An engine's pressure cap spills hot coolant into this vented tank and draws it back when cold; it must hold at least 1.2 litres. Measure from a point on the filler neck's axis, x right, y back, z up. The body stands on a shelf at z −98, between a shelf lip at x −102.5 and a panel edge at x −1.5, and between a panel at y −45.5 and a second lip at y 86.5. Soft foam hangs from z 38.5 and may be pressed a few millimetres. In front of the foam, at (−88, −34), a steel stud 5.4 mm across hangs down to z 39.5. The neck leans 45° up to the right and ends 36 mm from the datum. Its push-on cap has a 29.2 mm bore, with a snap groove 5 mm below the cap's ceiling. A hose barb needs a 10 mm hole in the bottom at (−48, 53). The level should show through the wall. 1,500 a year.

A hollow body with a narrow neck is a blow moulding, and at this volume a simple two-part mould is enough. HDPE resists coolant and lets the level show through a 2 mm wall.

The body is 100 × 130 × 138 mm. Filled to the lip of the leaning neck, it holds about 1.3 litres. It fills the shelf with about half a millimetre of play at each lip, and its top presses 1.5 mm into the foam, which keeps it from rattling. From y −25 to the front, the top steps down by 4 mm to clear the steel stud. At full height it would lie only 0.1 mm under the tip, and hot coolant makes the tank about 1 mm taller, so the stud would bear on the wall and could wear through it. The step leaves about 4 mm under the tip when cold and 3 mm when hot; that strip lies above the coolant, so no volume is lost.

The mould parts in the plane y = 0, through the leaning neck, so both halves pull straight off. The sides have 1° of draft, and the edges are rounded by 9 to 12 mm so that the wall does not thin too much there. The step comes down in a 45° ramp to a floor with 2° of draft. Its edges are not rounded, but they bend by 62° at most, so the wall thins less there than round a square edge. The neck is 29 mm outside, with a 0.6 mm bead for the cap. A wider foot stiffens it where it leaves the body. The barb's hole is drilled afterwards.

The part in FreeCAD (millimetres):

```python
"""Overflow tank, turned so that its neck stands along Z: the brief's up is (-1, 0, 1) here."""

import math

import FreeCAD as App
import Part
from FreeCAD import Vector

COOLANT_CAP = (35, 19)
CAP_WALL = 3
TANK, TANK_WALL, NECK_L = (-102, -2, -44, 86, -98, 40), 2, 36  # x, y and z from the neck
TANK_DRAIN = (-48, 53)
STEP = [(-15, 45.5), (-25, 35.5), (-50, 34.5), (-50, 45.5)]  # y and z from the neck: cut off the top to clear the stud
# the body's own frame, turned by 45 degrees because the neck stands along Z
TURN = (Vector(0, 0, 0), Vector(0, 1, 0), -45)


def bead(r, z):
    """A snap bead on a neck of radius r, with ramps on both sides."""
    return [(r, z - 2), (r + 0.6, z - 0.5), (r + 0.6, z + 0.5), (r, z + 2)]


def outline(y, wall):
    """The tank's rounded outline at y, less wall, with 1 degree of draft from y = 0."""
    x0, x1, _, _, z0, z1 = TANK
    r = 12 - wall - abs(y) * math.tan(math.radians(1))
    centres = [(x1 - 12, z1 - 12), (x0 + 12, z1 - 12), (x0 + 12, z0 + 12), (x1 - 12, z0 + 12)]
    arcs = []
    for i, (x, z) in enumerate(centres):
        angles = [math.radians(90 * i + a) for a in (0, 45, 90)]
        arcs.append([Vector(x + r * math.cos(a), y, z + r * math.sin(a)) for a in angles])
    edges = []
    for i, arc in enumerate(arcs):
        edges.append(Part.Arc(*arc).toShape())
        edges.append(Part.makeLine(arc[2], arcs[(i + 1) % 4][0]))
    return Part.Wire(edges)


def tank_body(wall):
    """The tank, less wall all round, with its neck along Z."""
    x0, x1, y0, y1, z0, z1 = TANK
    r = COOLANT_CAP[0] / 2 - CAP_WALL - wall
    ends = (y0 + wall, y1 - wall)
    body = Part.makeLoft([outline(y, wall) for y in (ends[0], 0, ends[1])], True, True)
    rims = [e for e in body.Edges if min(abs(e.CenterOfMass.y - y) for y in ends) < 0.01]
    body = body.makeFillet(9 - wall, rims)

    step = [Vector(0, y + 0.4 * wall, z - wall) for y, z in STEP]
    step = Part.Face(Part.makePolygon(step + step[:1])).extrude(Vector(x0, 0, 0))
    body = body.cut(step).rotated(*TURN)

    profile = [(0, -24), (r + 3, -24), (r + 3, 16.5 - 0.4 * wall), (r, 19.5 - 0.4 * wall), *bead(r, NECK_L - 5), (r, NECK_L), (0, NECK_L)]
    profile = [Vector(0, y, z) for y, z in profile]
    neck = Part.Face(Part.makePolygon(profile + profile[:1])).revolve(Vector(0, 0, 0), Vector(0, 0, 1), 360)
    body = body.fuse(neck)
    if wall:
        joint = [e for e in body.Edges if isinstance(e.Curve, Part.Ellipse) and e.CenterOfMass.Length < NECK_L]
        body = body.makeFillet(1.2 * wall, joint)
    return body


drain = Part.makeCylinder(10 / 2, 5 + 0.5, Vector(*TANK_DRAIN, TANK[4] - 0.5)).rotated(*TURN)

result = tank_body(0).cut(tank_body(TANK_WALL)).cut(drain)
Part.show(result)
```
